A small sliding pin holds the lever from which a drone's tether hangs; pulled back, it lets the lever drop. Take the guide's front face as zero. The guide is a reamed 5 mm hole in aluminium, from 0 to 10 mm. The lever's tail, 3 mm thick, ends 1 mm in front of the guide and presses down on the pin with up to 23 N. At least 3 mm of pin must lie under it at full diameter. Behind, the actuator's rod meets the pin at 11 mm when shut; it has an M3 stud 5 mm long, pulls with 40 N and has 12 mm of travel. The pin has to slip back under the tail after each release, and never leave its guide. It works outdoors, 100 a year.

The pin is 17 mm long, from the rod's face at 11 mm to a tip at -6 mm, which puts 5 mm of it under the tail, 3.5 mm of that at full diameter. Drawn back 12 mm, the tip is at +6, clear of the tail and still with 4 mm in the guide.

I turn it from 303 stainless to 4.97 mm, 0.03 mm under the hole. It needs no hardening: 23 N at 6 mm from the guide bends it with only 11 MPa. What counts is friction. Tail and guide together press on it with about 74 N, so at a coefficient of 0.3 it takes 22 N to draw, a little over half of what the actuator gives.

The nose tapers over 1.5 mm to 3 mm across, and so finds its way under the tail. An M3 thread 6 mm deep takes the rod's stud.

CAD program (FreeCAD, mm):

```python
"""Release pin. z = 0 is its tip, 6 mm in front of the guide's front face, and z runs back to the rod.
LEVER_L, FORK_GUIDE, PIN_TIP and PIN_END count from the lever's pivot, 43 mm in front of that face."""

import FreeCAD as App
import Part
from FreeCAD import Vector

PITCH = {2.5: 0.45, 3: 0.5, 4: 0.7, 5: 0.8, 10: 1, 16: 1.5, 21: 1.814}
PIN_D, PIN_PLAY = 5, 0.03
LEVER_L = 42
PIN_LAP = 5
FORK_GUIDE = (43, 53)


def bore(shape, z, d, depth):
    return shape.cut(Part.makeCylinder(d / 2, depth, Vector(0, 0, z - depth)))


def tapped(shape, z, d, depth):
    """Blind threads, drilled three pitches deeper."""
    shape = bore(shape, z, d, depth)
    return bore(shape, z, d - PITCH[d], depth + 3 * PITCH[d])


PIN_TIP, PIN_END = LEVER_L - PIN_LAP, FORK_GUIDE[1] + 1
RELEASE_PIN_L = PIN_END - PIN_TIP

tip = Part.makeCone(PIN_D / 2 - 1, (PIN_D - PIN_PLAY) / 2, 1.5)
shank = Part.makeCylinder((PIN_D - PIN_PLAY) / 2, RELEASE_PIN_L - 1.5, Vector(0, 0, 1.5))
pin = tip.fuse(shank).removeSplitter()
pin = tapped(pin, RELEASE_PIN_L, 3, 6)

result = pin
Part.show(result)
```
